One end of a gear case in a handling arm's elbow is open where a pinion's roller bearing was put in. This cap closes it against oil and dust, and keeps the bearing's outer ring from moving out. Measured inward from the case's face, the 90 mm bore is free for 26 mm, and then comes the bearing, 90 mm outside and 20 wide, with the pinion's end flush with it. Its inner ring turns and must not be touched; everything outside 75 mm stands still. The case has a counterbore for a 3 mm O-ring around the bore, 12 M6 threads on 112 mm, and a flat face 146 mm across. The gears are spur gears, so there is hardly any thrust. The yearly need is 150.

With hardly any thrust to carry, the cap is a lid with a long spigot. All of it is round about one axis, so it is turned from C45 bar, drilled and painted.

The spigot is 26 mm long and ends exactly at the bearing. At 89.94 mm it slides into the 90 bore and passes through the O-ring, which the flange then shuts in. It is hollowed to 80 mm, so its 5 mm rim touches only the standing outer ring, and the pinion's end turns free in the recess.

The flange is 128 mm across and 7 thick. That leaves 8 mm from the screw circle to the edge, and stays inside the 146 mm face. The middle is 11 mm thick and unbroken, so oil can pass only at the flange, where the O-ring lies.

The part in OpenSCAD (millimetres):

```openscad
// Pinion cap. z = 0 is the case's face, and z runs outward, so the spigot lies below zero.

$fn = 192;

PLAY = 0.06;
CLEAR = 6.6;  // clearance hole of an M6 screw
PINION_BEARING_D = 90;  // cylindrical roller bearing NJ 210

// the bolt circle; it starts half a step off the x axis
PINION_CAP_BOLTS = 12;
PINION_CAP_PCD = 112;

spigot_d = PINION_BEARING_D - PLAY;
spigot_end = -26;
flange_d = 128;
flange_top = 7;
bore_d = 80;
bore_floor = -4;
chamfer = 1;
eps = 1;

module circle_of(count, pcd) {
    step = 360 / count;
    for (k = [0 : count - 1])
        rotate([0, 0, step / 2 + k * step])
            translate([pcd / 2, 0, 0])
                children();
}

module round_profile() {
    polygon([
        [spigot_d / 2 - chamfer, spigot_end],
        [spigot_d / 2, spigot_end + chamfer],
        [spigot_d / 2, 0],
        [flange_d / 2, 0],
        [flange_d / 2, flange_top - chamfer],
        [flange_d / 2 - chamfer, flange_top],
        [0, flange_top],
        [0, bore_floor],
        [bore_d / 2, bore_floor],
        [bore_d / 2, spigot_end]
    ]);
}

difference() {
    rotate_extrude()
        round_profile();

    circle_of(PINION_CAP_BOLTS, PINION_CAP_PCD)
        translate([0, 0, -eps])
            cylinder(d = CLEAR, h = flange_top + 2 * eps);
}
```
